Vacuum enters a wafer prealigner's spindle through a rotary union, which runs on the spindle in its own bearings. This part only keeps the union from turning and falling, and carries the home sensor.

- Datum: spindle axis, deck's underside; mm, depths downward.
- Two spacers hang from the deck at (±46, 0), ending 30 down, with M4 threads.
- Union: 42 flange, top face 34.5 down; a 24 neck rises from it to 26.75 down. Two shoulder screws from below, at (0, ±16.5), have M3 threads and let the union float 0.75 sideways.
- Home sensor: stands 30 down, centred at (28, 0); foot 25 x 6 along x, M2.5 screws 19 apart.
- Load: union and fittings, under 0.1 kg, two hoses, and the drag of two dry lip seals.
- 300 a year.

The union must follow the spindle and not this part, or its seals would be pushed off centre. So the bridge holds it loosely. The neck passes through a 26 mm hole with 1 mm of room all round. The shoulder screws stop the union after 0.75 mm, so the neck never touches.

With so little load, a flat strip between the two spacers is enough. It is laser cut from 4 mm 6061-T6, and the small threads are drilled and tapped in a jig. Four millimetres give the M3 threads eight turns and leave 0.5 mm above the union's flange.

The strip is 104 x 14 mm and widens to a 42 mm disc round the neck. This leaves 2 mm of metal inside the M3 threads and 3 mm outside. The sensor stands on one arm, on two M2.5 threads. Fillets of 5 mm join arms and disc.

CAD program (FreeCAD, mm):

```python
"""Union bridge. z = 0 is its underside, 34 below the deck's; z points up."""

import FreeCAD as App
import Part
from FreeCAD import Vector

BOTH = (-1, 1)
CLEAR = {2: 2.4, 2.5: 2.9, 3: 3.4, 4: 4.5, 5: 5.5, 8: 9}
BRIDGE_L = 104
BRIDGE_W = 14
BRIDGE_T = 4
BRIDGE_SCREWS = [(s * 46, 0) for s in BOTH]
UNION_D = 42
UNION_NECK = 24
UNION_SCREWS = [(0, s * 16.5) for s in BOTH]
HOME_R = 28
HOME_EARS = [(s * 9.5, 0) for s in BOTH]


def upright(shape):
    """The straight edges along z."""
    return [e for e in shape.Edges if e.BoundBox.ZLength > BRIDGE_T / 2]


def drill(points, diameter):
    """Holes through the bridge at plan points."""
    return [Part.makeCylinder(diameter / 2, BRIDGE_T, Vector(x, y, 0)) for x, y in points]


bridge = Part.makeBox(BRIDGE_L, BRIDGE_W, BRIDGE_T, Vector(-BRIDGE_L / 2, -BRIDGE_W / 2, 0))
bridge = bridge.makeFillet(3, upright(bridge))
bridge = bridge.fuse(Part.makeCylinder(UNION_D / 2, BRIDGE_T)).removeSplitter()
bridge = bridge.makeFillet(5, [e for e in upright(bridge) if abs(e.CenterOfMass.x) < UNION_D])

holes = drill([(0, 0)], UNION_NECK + 2)  # clear of the floating union
holes += drill(BRIDGE_SCREWS, CLEAR[4])
holes += drill(UNION_SCREWS, 3)
holes += drill([(HOME_R + x, y) for x, y in HOME_EARS], 2.5)

result = bridge.cut(holes)
Part.show(result)
```
